This contact joins two neighbouring AA cells in series at the end wall of a battery bay. It goes into a toy robot and its remote, four to a set, so 400,000 a year.

Measure x from midway between the cells and y up from the bay's floor. The cells' axes are at x = ±7.4, y = 7.2. One cell's plus nub, up to 5.5 across, touches the contact directly. At the other a spring 4.8 across is welded on. Rails stand out 1.2 mm from the end wall: two at x = ±2.6 to 4.4, 8.8 high, and two at x = ±10.4 to 12.2, 13 high.

At x = 0 the floor has a slot against the wall, 3.7 x 0.6 mm. The floor is 1.6 thick in the robot and 1.3 in the remote. There is 14.6 mm of height. The current reaches 1.1 A, and the contact mustn't come out when cells are changed.

Two low rails stand exactly where a plain strip would run, so the contact has to straddle them. I stamp it from 0.5 mm stainless strip and nickel-plate it. The rails then still stand 0.7 mm proud of its face.

It is 20.5 wide and 12 high. Two legs, each 5.7 wide, fill the 6 mm gaps in front of the cells, and each is wide enough for the 4.8 mm spring. A bar across the top, from 9.1 mm up, joins them and clears the rails by 0.3 mm.

Between the legs a tongue 3.4 wide hangs from the bar and is long enough to reach 5 mm below the floor's upper face. Just under the floor it is folded through 75° round a 0.5 mm inner radius, which locks the contact without another piece. The fold suits the 1.6 mm floor. The slot is 0.1 mm wider than the strip is thick, so the floor's edge meets the bend 0.3 mm below its start: the contact can rise by up to 0.3 mm in the robot and 0.6 mm in the remote. The tongue tapers at its tip to find the slot, and has a 1 mm eye.

The model, in OpenSCAD:

```openscad
// Bridge contact.

$fn = 96;
eps = 0.01;

LIMB_WALL = 1.6;
PLAY = 0.15;  // the bar clears the low rails by twice this
CELL_PITCH = 14.8;
CONTACT_T = 0.5;
CONTACT_HIGH = 12;
CONTACT_HALF = 2.85;
TONGUE = [3.4, 5];
TONGUE_FOLD = 75;
CONTACT_CORNER = 0.4;
CONTACT_EYE = [1, 1.2 - TONGUE[1]];  // the tongue's eye: across, its y
CONTACT_SPAN = CELL_PITCH / 2 + CONTACT_HALF;
RAIL_LOW = 8.8;

FOLD_AXIS = [0, -LIMB_WALL, 2 * CONTACT_T];
FOLD_RUN = TONGUE_FOLD * PI / 180 * 1.5 * CONTACT_T;
BIG = 100;

// Rounds the outer corners, then the inner ones.
module rounded(r) {
    offset(r = -r) offset(delta = r)
        offset(r = r) offset(delta = -r)
            children();
}

// A flat contact stands on y = 0 with its tongue through the bay's floor. A leg beside the tongue hangs from a bar over the low rail.
module contact_outline() {
    half = TONGUE[0] / 2;
    leg = CONTACT_SPAN - 2 * CONTACT_HALF;
    bar = RAIL_LOW + 2 * PLAY;
    edge = [
        [half - 0.5, -TONGUE[1]],
        [half, 1 - TONGUE[1]],
        [half, bar],
        [leg, bar],
        [leg, 0],
        [CONTACT_SPAN, 0],
        [CONTACT_SPAN, CONTACT_HIGH]
    ];
    polygon(concat(edge, [for (i = [len(edge) - 1 : -1 : 0]) [-edge[i][0], edge[i][1]]]));
}

module contact_blank() {
    difference() {
        rounded(CONTACT_CORNER) contact_outline();
        translate([0, CONTACT_EYE[1]]) circle(d = CONTACT_EYE[0]);
    }
}

// The upright plate, down to the fold.
module plate() {
    linear_extrude(CONTACT_T)
        intersection() {
            contact_blank();
            translate([-BIG / 2, -LIMB_WALL - eps]) square(BIG);
        }
}

module fold() {
    translate(FOLD_AXIS)
        rotate([0, 90, 180])
            rotate_extrude(angle = TONGUE_FOLD)
                translate([CONTACT_T, -TONGUE[0] / 2])
                    square([CONTACT_T, TONGUE[0]]);
}

// The flat end of the tongue, past the fold.
module tongue() {
    linear_extrude(CONTACT_T)
        intersection() {
            contact_blank();
            translate([-BIG / 2, -LIMB_WALL - FOLD_RUN + eps - BIG]) square(BIG);
        }
}

// Carries the flat tongue to its place.
module folded() {
    translate(FOLD_AXIS)
        rotate([-TONGUE_FOLD, 0, 0])
            translate(-FOLD_AXIS)
                translate([0, FOLD_RUN, 0])
                    children();
}

union() {
    plate();
    fold();
    folded() tongue();
}
```
